Inside the 10 mm bore of a vacuum gauge, a small bobbin must hang on the tube axis below a glass-sealed feedthrough, and this part holds it there. From the bobbin's centre, the feedthrough pin that carries the part is 1 mm thick, of Kovar, parallel to the tube and 2.5 mm behind its axis; it ends 23 mm above, and the feedthrough's cup begins 29 mm above. The bobbin is 2.8 mm long with a 1.05 mm hole pointing front to back, must stay on yet turn freely, and brings less than 0.01 N from a filament whose legs rise 1.95 mm to either side; everything sees vacuum and up to 100 °C, and 5,000 are made a year.

The load is next to nothing, so position and cleanliness decide. I use 1 mm Kovar wire, the pin's own alloy: it spot welds to the pin and expands with it. It is straightened, bent once and cut.

The rod stands behind the pin, 3.5 mm off the axis, which leaves 1 mm to the bore. In front of the pin there would be no room for the bend before the bobbin. It rises 27 mm, so it laps the pin by 4 mm and stops 2 mm short of the cup.

A 2 mm bend turns it forward into the arm, and the bend itself is the bobbin's rear stop. Once the bobbin is on, the last 1.55 mm of the tip is pinched to 0.5 mm thick and 1.55 mm wide, too wide for the hole. That leaves 2.95 mm for a 2.8 mm bobbin, so it turns freely and needs no extra fastener in the vacuum.

The part in CadQuery (millimetres):

```python
"""Support rod. Its tip is pinched flat once the bobbin is on.

The origin is where the axes of upright and arm would cross; front is -Y, and the bobbin's centre is at y = -3.5.
"""

import cadquery as cq

PIN_D = 1
ROD_H = 27
ROD_BEND_R = 2
ROD_ARM = 4.5
PINCH = 1.55


def rod_blank():
    path = (
        cq.Workplane("YZ")
        .moveTo(0, ROD_H)
        .lineTo(0, ROD_BEND_R)
        .tangentArcPoint((-ROD_BEND_R, 0), relative=False)
        .lineTo(-ROD_BEND_R - ROD_ARM, 0)
        .wire()
    )
    return cq.Workplane("XY").workplane(offset=ROD_H).circle(PIN_D / 2).sweep(path)


tip = cq.Workplane("XY", origin=(0, PINCH / 2 - ROD_BEND_R - ROD_ARM, 0))

result = (
    rod_blank()
    .cut(tip.box(2 * PIN_D, PINCH, 2 * PIN_D, combine=False))
    .union(tip.box(PINCH, PINCH, PIN_D / 2, combine=False))
)
```
